A round floor robot has a sprung half-ring bumper. This part closes it from below and guides it. Heights are from the floor; x points ahead from the robot's centre.

- Bumper: lower edge at z 23, outer radius 174.8, ending at x -8. Eight ribs with 1.7 mm holes, 8 deep, stand at radius 170.3, at 10, 37.5, 56 and 85.5 degrees either side of ahead.
- Four fixed 3.6 mm pegs at (136, ±76) and (0, ±157), tops at z 20.8, in collars that end at z 18.6.
- Fixed floor plate: underside z 21, edge at radius 162, or 164.5 behind x 4.
- Travel: 4 mm back, then also 1.5 mm to either side; centred again on return. Springs push it forward with 2 N against the pegs.
- Beyond radius 169 it must pass over a 20 mm step.
- 50,000 a year.

The part must be flat, tough against knocks and exact at four pegs, so I mould it in PC-ABS in one piece.

The ring is 2 mm thick, z 21 to 23, which clears the step by 1 mm. Its inner radius of 166.5 leaves 4.5 mm to the floor plate in front, where the worst mix of travel and sway uses 4.3, and 2 mm at the sides, where it uses less than 1.8. The outer edge meets the bumper's wall and is chamfered below.

Four tabs, 12 to 14.5 mm wide, step down and run under the floor plate at z 18.8 to 20.6, free of plate and collars. Each has a tapering slot. At rest its 4 mm rear end sits on the peg and centres the bumper; 4 mm in, the slot is 6.6 mm wide and allows the 1.5 mm of sway.

Eight 2.5 mm holes are countersunk to 4.4 mm, so the screw heads lie flush. Two crescents narrow the ring at 46 degrees, and a shallow groove follows its arc.

The model, in build123d:

```python
"""Bumper strip. Closes the bumper below; its tabs ride on the bottom cover's pegs, in slots that centre it as it returns."""

import math
from build123d import *

DRAFT = 1
PLAY = 0.2
BODY_SCREW, TRIM_SCREW = 2.9, 2.2  # thread-forming
CLEAR = {BODY_SCREW: 3.2, TRIM_SCREW: 2.5}
BODY_R = 175
BUMPER_END_X = -8
BUMPER_TRAVEL, BUMPER_SWAY = 4, 1.5  # backward; sideways once it is in
STRIP_Z, STRIP_TOP, STRIP_R, STRIP_SEAM_R = 21, 23, 166.5, 171.2  # the strip passes over a 20 mm step
TAB_Z, TAB_TOP, TAB_HALF, COUNTERSINK_D = 18.8, 20.6, 6, 4.4  # its tabs run under the chassis floor
STRIP_SCREW_R = 170.3
STRIP_SCREW_ANGLES = (10, 37.5, 56, 85.5)
CRESCENT_ANGLE = 46
GUIDE_PEGS, GUIDE_PEG_D = [(136, 76), (0, 157)], 3.6


def polar(radius, angle, about=(0, 0)):
    return about[0] + radius * math.cos(math.radians(angle)), about[1] + radius * math.sin(math.radians(angle))


def pair(*points):
    """Each point and its twin on the robot's other side."""
    return [(x, side * y) for x, y in points for side in (1, -1)]


def rect(x0, x1, y0, y1, radius=0):
    with BuildSketch() as outline:
        with Locations(((x0 + x1) / 2, (y0 + y1) / 2)):
            RectangleRounded(abs(x1 - x0), abs(y1 - y0), radius) if radius else Rectangle(abs(x1 - x0), abs(y1 - y0))
    return outline.sketch


def rects(x0, x1, y0, y1, radius=0):
    """A rectangle and its twin on the other side."""
    return rect(x0, x1, y0, y1, radius) + rect(x0, x1, -y0, -y1, radius)


def discs(diameter, *centres):
    with BuildSketch() as outline:
        with Locations(*(centres or [(0, 0)])):
            Circle(diameter / 2)
    return outline.sketch


def ring(outside, bore, *centres):
    return discs(outside, *centres) - discs(bore, *centres)


def polygon(*corners):
    """Corners are (u, v), or (u, v, radius) where they are rounded."""
    with BuildSketch() as outline:
        Polygon(*[corner[:2] for corner in corners], align=None)
        for u, v, radius in (corner for corner in corners if len(corner) == 3):
            fillet(outline.vertices().sort_by_distance((u, v, 0))[0], radius)
    return outline.sketch


def hull(*circles):
    """The outline of a band laid round circles (u, v, radius), anticlockwise."""
    normals = []
    for (u0, v0, r0), (u1, v1, r1) in zip(circles, circles[1:] + circles[:1]):
        normals.append(math.degrees(math.atan2(v1 - v0, u1 - u0) - math.acos((r0 - r1) / math.hypot(u1 - u0, v1 - v0))))
    with BuildSketch() as outline:
        with BuildLine():
            for k, (u, v, radius) in enumerate(circles):
                wrap, following = (normals[k] - normals[k - 1]) % 360, circles[(k + 1) % len(circles)]
                ThreePointArc(*[polar(radius, normals[k] - wrap * part, (u, v)) for part in (1, 0.5, 0)])
                Line(polar(radius, normals[k], (u, v)), polar(following[2], normals[k], following[:2]))
        make_face()
    return outline.sketch


def drafted(sketch, start, end, draft=DRAFT, on=Plane.XY):
    """The sketch extruded from one level to another: it has its size at start and narrows by the draft."""
    base, way = on.offset(start), math.copysign(1, end - start)
    solids = extrude(base * sketch, abs(end - start), dir=base.z_dir * way, mode=Mode.PRIVATE).solids()
    if draft:
        solids = [s.draft([f for f in s.faces() if abs(f.normal_at().dot(base.z_dir)) < 0.5], base, way * draft) for s in solids]
    return Part(solids)


def sink(sketch, start, end, draft=DRAFT, on=Plane.XY):
    """A pocket or hole, widest at start."""
    add(drafted(sketch, start, end, draft, on), mode=Mode.SUBTRACT)


def turned(*corners):
    """A solid of revolution about z from its half section."""
    return revolve(Plane.XZ * polygon(*corners), Axis.Z, mode=Mode.PRIVATE)


def behind(x, half=200):
    return rect(-300, x, -half, half)


def strip_screws():
    return pair(*[polar(STRIP_SCREW_R, angle) for angle in STRIP_SCREW_ANGLES])


def over_tabs():
    """Where the strip's tabs step down from its inner edge"""
    return drafted(discs(2 * STRIP_R), STRIP_Z, TAB_TOP, 45)


with BuildPart() as strip:
    add(turned((STRIP_R, STRIP_Z), (BODY_R - 1.4, STRIP_Z), (BODY_R - 0.2, STRIP_Z + 1.2), (BODY_R - 0.2, STRIP_TOP), (STRIP_R, STRIP_TOP)))
    sink(behind(BUMPER_END_X), STRIP_Z, STRIP_TOP, 0)
    (front_x, front_y), (side_x, side_y) = GUIDE_PEGS
    tabs = rects(front_x - 4.5, 160, front_y - TAB_HALF, front_y + TAB_HALF, 2) + rects(side_x - 4.5, side_x + 10, side_y - TAB_HALF, BODY_R, 2)
    add(drafted(tabs & discs(2 * STRIP_R + 4), TAB_Z, STRIP_Z, 0) - over_tabs())
    slots = [hull((x + PLAY, y, GUIDE_PEG_D / 2 + PLAY), (x + BUMPER_TRAVEL, y, GUIDE_PEG_D / 2 + BUMPER_SWAY)) for x, y in pair(*GUIDE_PEGS)]
    crescents = discs(44, *pair(polar(STRIP_R - 18.5, CRESCENT_ANGLE))) - discs(2 * STRIP_R - 2)
    sink(discs(CLEAR[TRIM_SCREW], *strip_screws()) + [*slots, crescents], TAB_Z, STRIP_TOP, 0)
    sink(discs(COUNTERSINK_D, *strip_screws()), STRIP_Z, STRIP_Z + 1.1, 45)
    sink(ring(2 * STRIP_SEAM_R + 0.6, 2 * STRIP_SEAM_R - 0.6) - discs(COUNTERSINK_D + PLAY, *strip_screws()), STRIP_Z, STRIP_Z + 0.4, 0)

result = strip.part
```
